Please design the U-shaped water tube of a finned coil. Each door has 26 of this length, so 52,000 a year.

Datum: the outer end of the hole collar on the turn side, measured along the legs. The two legs pass through 9.8 mm holes in thin fins and in two end sheets; the holes are 20 mm apart one way and 30 mm the other. The far sheet's collar ends at 476 mm. The tube must go in from the turn side and afterwards grip every fin tightly.

One leg joins a return bend of 9.52 mm tube whose end stands at 486 mm. The other enters a 25 mm pipe through a 9.9 mm hole; that pipe's near side is at 528.5 mm and its wall is 1.2 mm. Both joints are torch-brazed.

Treated water flows at about 2 L/min and 6.9 bar, and the walls must bear three times that. Plain steel, zinc and aluminium may not be wetted.

Copper bends, expands and brazes well, and the water allows it. The tube is 9.52 x 0.4 mm, bent over a mandrel. The holes are 36 mm apart, so the bend's radius is 18 mm, nearly two diameters.

At 9.52 mm the legs slide through the end sheets with 0.14 mm a side. A bullet is then driven through them, which opens the bore to 9.03 mm and the outside to 9.8 mm. In holes of 9.8 mm that only touches the fins and does not grip them, and a bullet 0.1 mm bigger would fill the pipe's 9.9 mm hole and leave no brazing gap. So the fins' designer is asked for holes of 9.7 mm; the end sheets' stay at 9.8 mm. The legs still slide through the fins with 0.09 mm a side, and the bullet then leaves 0.1 mm of interference in every fin. The turn starts 1 mm short of the datum collar and stays unexpanded.

The legs differ in length. The short one ends in a bell, 6 mm deep and 9.62 mm inside, which takes the return bend with a 0.05 mm brazing gap. The long one ends at 534 mm, about 4 mm inside the pipe's wall, so braze does not run over its mouth.

The expanded wall carries 0.69 x 9.03 / 0.77 = 8 MPa, or 24 MPa at three times the pressure.

The model, in OpenSCAD:

```openscad
// Hairpin. As it is after lacing: both legs expanded into the collars, and a short leg belled for its bend.
// The datum, the turn-side collar's outer end, is at y = 253; the legs run from it toward -y.

$fn = 96;

TUBE_D = 9.52;
TUBE_WALL = 0.4;
TUBE_PITCH = 60;
ROW_PITCH = 20;
HEAD_Y = -220;
TAIL_Y = 250;
FIN_HOLE = 9.8;  // the legs' outside after the bullet, which opens the fins' 9.7 mm holes to this size
SPAN = norm([ROW_PITCH, TUBE_PITCH / 2]);
BULLET_D = 9.03;
BELL = 6;
BRAZE_GAP = 0.1;
// the turn, the short leg's end before its flare and bell, and the long leg's end
TURN_Y = TAIL_Y + 4;
SHORT_Y = HEAD_Y - 12;
LONG_Y = -281;
eps = 0.01;

// A piece of revolution about the leg at x, from [diameter, distance below the turn] corners.
module turned(profile, x) {
    translate([x, TURN_Y, 0])
        rotate([-90, 0, 0])
            rotate_extrude()
                polygon([for (p = profile) [p[0] / 2, -p[1]]]);
}

// The half circle of tube that joins the two legs at the turn.
module u_turn() {
    translate([SPAN / 2, TURN_Y, 0])
        rotate_extrude(angle = 180)
            translate([SPAN / 2, 0])
                difference() {
                    circle(d = TUBE_D);
                    circle(d = TUBE_D - 2 * TUBE_WALL);
                }
}

bore = TUBE_D - 2 * TUBE_WALL;
seat = TUBE_D + BRAZE_GAP;
short = TURN_Y - SHORT_Y;
bell = [
    [seat + 2 * TUBE_WALL, short + 1],
    [seat + 2 * TUBE_WALL, short + 1 + BELL],
    [seat, short + 1 + BELL],
    [seat, short + 1]
];

union() {
    u_turn();
    for (leg = [[0, TURN_Y - LONG_Y, []], [SPAN, short, bell]]) {
        x = leg[0];
        length = leg[1];
        turned(concat(
            [
                [BULLET_D, 2],
                [bore, 1],
                [bore, -eps],  // runs into the turn
                [TUBE_D, -eps],
                [TUBE_D, 1],
                [FIN_HOLE, 2],
                [FIN_HOLE, length]
            ],
            leg[2],
            [[BULLET_D, length]]
        ), x);
    }
}
```
